This piece finishes the opening in the top of a robotic mower's outer shell, and leads the hand down to the controls. It moves with the shell, up to 5 mm each way, over controls that stay put.

From the ground under the rear axle, x rearward, z up, in mm: the hood's opening runs from x -294.5 to 39.5 and is 229 wide at z 205, with sides that lean 10 degrees. The hood has six screw bosses, their undersides at (-190, ±122, 191.5), (-60, ±92, 205.5) and (45, ±35, 212.5). Below lies a console, top z 196, x -220 to 22, y ±56. On it stand a dial, 70 across at x -163, and a stop button, x -46 to 12, y ±37.

A light bar, 164 x 7.4, must show in the nose at z 191. A badge plate, 112 x 17, is glued on top of the nose, x -281 to -264. Sun, rain and hosing; 30,000 a year.

A visible piece in full sun that is knocked by hands: ASA, injection moulded in its final colour, keeps its surface without paint. The wall is 2.5 mm, and up to 3.1 mm in the funnel.

- The outside follows the hood's opening with a 0.5 mm gap, and the 10 degree lean lets it leave the mould easily.
- The middle is a funnel. Its throat is up to 130 mm wide, so about 7 to 9 mm remain beside the console, and about 2 mm at the tightest place along its sides when the shell has moved its full 5 mm. At the rear the throat ends only 2 mm behind the console, so it then passes up to 3 mm over it, about 14 mm above. Beside the dial it leaves about 29 mm for fingers at the foot, and more above.
- Six tabs, 2.5 mm thick, reach under the hood's bosses and are screwed from below. No screw shows.
- A slide in the nose forms the slot for the light bar, as it lies across the mould's pull.
- Slanting grooves, 0.5 mm deep, pattern the nose.

The part in build123d (millimetres):

```python
"""Frame."""

import math
from functools import cache
from build123d import *

def oblong(x0, x1, y0, y1, r=0):
    return [(x0, y0, r), (x1, y0, r), (x1, y1, r), (x0, y1, r)]


FRAME_WALL, FRAME_DRAFT, FRAME_Z = 2.5, 10, 205
FRAME = [(-294, 0), (-294, 45), (-293, 76), (-282, 92), (-258, 102), (-210, 114), (-168, 115), (-142, 105), (-114, 86), (-80, 86), (-30, 85), (5, 84), (28, 82), (38, 63), (39, 30), (39, 0)]
FRAME_TOP = [(-310, 196), (-280, 204), (-240, 209), (-170, 215), (-100, 220), (0, 226), (50, 228)]
FRAME_CAMBER = 3.5  # fall of its top over 120 from the middle
FRAME_FOOT = [(-320, 176), (-275, 176), (-250, 189), (-160, 189), (-100, 203), (-30, 203), (0, 210), (70, 210)]
WELL_TOP = [(-259, 0, 207), (-258, 30, 207), (-252, 56, 207), (-238, 71, 208), (-210, 82, 210), (-172, 91, 213), (-142, 84, 215), (-110, 71, 218), (-70, 71, 220), (-30, 70, 223), (2, 69, 225), (21, 66, 226), (27, 48, 226), (28, 24, 227), (28, 0, 227)]
WELL_FOOT = [(-229, 0, 200), (-229, 25, 200), (-228, 46, 200), (-219, 61, 200), (-200, 63, 201), (-170, 64, 203), (-142, 65, 205), (-110, 65, 207), (-70, 65, 210), (-30, 64, 212), (0, 63, 213), (17, 60, 213), (23, 45, 213), (24, 22, 213), (24, 0, 213)]
HATCH_PITCH, HATCH_ANGLE, HATCH_W, HATCH_DEPTH, HATCH_END = 7, 42, 1.2, 0.5, -210
BADGE = [(-281, 54, 1), (-264, 56, 1)]
LENS_HALF, LENS_Z0, LENS_Z1 = 83, 187, 195
FRAME_SCREWS = [(-190, 122, 189), (-60, 92, 203), (45, 35, 210)]
ROOT_R = 1.2


def tan(degrees):
    return math.tan(math.radians(degrees))


def both(places):
    """Each place and its twin on the other flank."""
    return [(x, s * y, *rest) for x, y, *rest in places for s in ((-1, 1) if y else (1,))]


def whole(half):
    """The corners of a half outline's mirror image, then its own in reverse."""
    return [(x, -y, *rest) for x, y, *rest in half] + [p for p in half[::-1] if p[1]]


def outline(corners, z=0, grow=0):
    """A closed outline through corners (x, y, radius), moved outward by grow."""
    points = [Vector(c[0], c[1], z) for c in corners]
    way = math.copysign(1, sum(a.cross(b).Z for a, b in zip(points, points[1:] + points[:1])))
    runs = []
    for k, (p, corner) in enumerate(zip(points, corners)):
        a, b = (p - points[k - 1]).normalized(), (points[(k + 1) % len(points)] - p).normalized()
        out = Vector(a.Y + b.Y, -a.X - b.X) * (way / (1 + a.dot(b)))
        turn, p = math.copysign(1, a.cross(b).Z) * way, p + out * grow
        r = max(corner[2] + turn * grow, 0.2) if len(corner) > 2 and corner[2] else 0
        leg = r * math.sqrt((1 - a.dot(b)) / (1 + a.dot(b)))
        runs.append((p - a * leg, p - (out - out.normalized()) * (turn * r), p + b * leg))
    edges = []
    for (start, middle, end), following in zip(runs, runs[1:] + runs[:1]):
        if (end - start).length > 1e-6:
            edges.append(Edge.make_three_point_arc(start, middle, end))
        if (following[0] - end).length > 1e-6:
            edges.append(Edge.make_line(end, following[0]))
    return Wire(edges)


def pad(corners, z0, z1, draft=0, grow=0):
    """An outline at z0 extruded to z1; it narrows by draft on the way."""
    if not draft:
        return Solid.extrude(Face(outline(corners, z0, grow)), (0, 0, z1 - z0))
    return Solid.make_loft([outline(corners, z0, grow), outline(corners, z1, grow - abs(z1 - z0) * tan(draft))], ruled=True)


def pad_y(corners, y0, y1, draft=0, grow=0):
    """The same for an outline in x and z."""
    return pad(corners, -y0, -y1, draft, grow).transform_shape(Plane.XZ.reverse_transform)


def pad_x(corners, x0, x1, draft=0, grow=0):
    """The same for an outline in y and z."""
    return pad(corners, x0, x1, draft, grow).transform_shape(Plane.YZ.reverse_transform)


def post(d, z0, z1, x=0, y=0, draft=0):
    """A round boss or hole, d across at z0; it narrows by draft toward z1."""
    place = Plane((x, y, z0), x_dir=(0.8, 0.6, 0), z_dir=(0, 0, z1 - z0))
    if not draft:
        return Solid.make_cylinder(d / 2, abs(z1 - z0), place)
    return Solid.make_cone(d / 2, d / 2 - abs(z1 - z0) * tan(draft), abs(z1 - z0), place)


def creases(solid, where):
    """The sharp edges of a solid for which where(edge) holds."""
    normals = {}
    for face in solid.faces():
        for edge in filter(where, face.edges()):
            normals.setdefault(edge, []).append(face.normal_at(edge @ 0.5))
    return [edge for edge, sides in normals.items() if sides[0].get_angle(sides[-1]) > 30]


def cut(*shapes):
    add(list(shapes), mode=Mode.SUBTRACT)


def ring(half, spans=4):
    """A smooth closed line round the control points of its +y half, in lengths of a few spans."""
    points = [Vector(p) for p in whole(half)]
    count = len(points)
    starts = [*range(spans // 2, count, spans), count + spans // 2]
    lengths = [[points[k % count] for k in range(a - 1, b + 2)] for a, b in zip(starts, starts[1:])]
    clamped = [[(c[0] + c[1] * 4 + c[2]) / 6, (c[1] * 2 + c[2]) / 3, *c[2:-2], (c[-2] * 2 + c[-3]) / 3, (c[-1] + c[-2] * 4 + c[-3]) / 6] for c in lengths]
    return [Edge.make_bspline(c, [0, 0, 0, *range(len(c) - 2), *[len(c) - 3] * 3], 3) for c in clamped]


def grown(half, by, z=None):
    """Control points moved outward in plan, and set to the height z if one is given."""
    points = [Vector(p[0], p[1]) for p in whole(half)]
    out = []
    for k, p in enumerate(half):
        a, b = (points[k] - points[k - 1]).normalized(), (points[k + 1] - points[k]).normalized()
        step = Vector(a.Y + b.Y, -a.X - b.X) * ((by[k] if isinstance(by, list) else by) / (1 + a.dot(b)))
        out.append((p[0] + step.X, p[1] - step.Y if p[1] else 0, p[2] if z is None else z))
    return out


def raised(half, by):
    return [(x, y, z + by) for x, y, z in half]


def ruled(*rings):
    """The faces ruled from each closed line to the next."""
    return [Face.make_surface_from_curves(p, q) for a, b in zip(rings, rings[1:]) for p, q in zip(a, b)]


def sewn(faces):
    solid = Solid(Shell(faces))
    return solid if solid.volume > 0 else Solid(solid.wrapped.Reversed())


def stack(*rings):
    """A ruled loft through closed lines, the first and last of them flat."""
    return sewn([Face(Wire(rings[0])), *ruled(*rings), Face(Wire(rings[-1]))])


def frame_wall(grow, z0=165, z1=240, draft=FRAME_DRAFT):
    """The recess frame's outline as a drafted block."""
    gaps = grow if isinstance(grow, list) else [grow] * len(FRAME)
    return stack(*(ring(grown(FRAME, [gap + (FRAME_Z - z) * tan(draft) for gap in gaps], z)) for z in (z0, z1)))


@cache
def roof(depth=0):
    """All that lies under the frame's cambered top."""
    path = Edge.make_spline([Vector(x, 0, z - depth) for x, z in FRAME_TOP])
    sections = []
    for k in range(13):
        p = path @ (k / 12)
        a, b, c, d = (Vector(p.X, s * 120, z) for s, z in ((-1, p.Z - FRAME_CAMBER), (1, p.Z - FRAME_CAMBER), (1, 150), (-1, 150)))
        sections.append(Wire([Edge.make_bezier(a, p + Vector(0, 0, FRAME_CAMBER), b), Edge.make_line(b, c), Edge.make_line(c, d), Edge.make_line(d, a)]))
    return Solid.make_loft(sections)


def well(depth=0):
    """The funnel of the recess, or what lies depth behind its wall."""
    lip = [tuple(b + 1.4 * (a - b) for a, b in zip(top, foot)) for top, foot in zip(WELL_TOP, WELL_FOOT)]
    foot, lip = (raised(grown(line, depth * 0.9), -depth * 0.85) for line in (WELL_FOOT, lip))
    bottom = [(0.5 * x - 50, 0.5 * y, 195) for x, y, _ in foot] if depth else grown(foot, -1.5, 160)
    return stack(ring(bottom), ring(foot), ring(lip), ring(grown(lip, 1, 245)))


def under_frame():
    return pad_y([*FRAME_FOOT, (FRAME_FOOT[-1][0], 140), (FRAME_FOOT[0][0], 140)], -160, 160)


def lens_slot():
    return pad_x(oblong(-LENS_HALF, LENS_HALF, LENS_Z0, LENS_Z1, 1), -280, -330, -0.6, -0.25)


def hatch():
    """The slanting grooves on the frame's nose."""
    field = frame_wall(-6, 190, 220, 0).cut(stack(*(ring(grown(WELL_TOP, 2.5, z)) for z in (185, 225))), pad(oblong(HATCH_END, 60, -130, 130), 180, 230), pad(whole(BADGE), 180, 230, grow=1.5))
    bars = [pad(oblong(-160, 160, k * HATCH_PITCH, k * HATCH_PITCH + HATCH_W), 192, 218).rotate(Axis.Z, HATCH_ANGLE).translate((-260, 0, 0)) for k in range(-16, 13)]
    return [groove for groove in Compound(Compound(bars).intersect(field)).cut(roof(HATCH_DEPTH)).solids() if groove.volume > 20]


with BuildPart() as frame:
    add(frame_wall(0) & roof())
    room = Compound(frame_wall(-FRAME_WALL, 160).intersect(roof(FRAME_WALL))).cut(well(FRAME_WALL)).solid()
    cut(room.fillet(ROOT_R, creases(room, lambda e: roof(FRAME_WALL).shell().distance_to(e @ 0.5) < 0.01)))
    cut(well())
    cut(under_frame(), lens_slot())
    cut(*hatch())
    # tabs under the hood
    tabs = [pad(oblong(x - 5, x + 5, y - math.copysign(14, y), y + math.copysign(5, y), 3) if x < 0 else oblong(x - 14, x + 5, y - 5, y + 5, 3), z, z + 2.5, 2) for x, y, z in both(FRAME_SCREWS)]
    add(Compound(tabs).cut(frame_wall(-FRAME_WALL / 2)))
    cut(*(post(3.3, z - 1, z + 4, x, y) for x, y, z in both(FRAME_SCREWS)))

result = frame.part
```
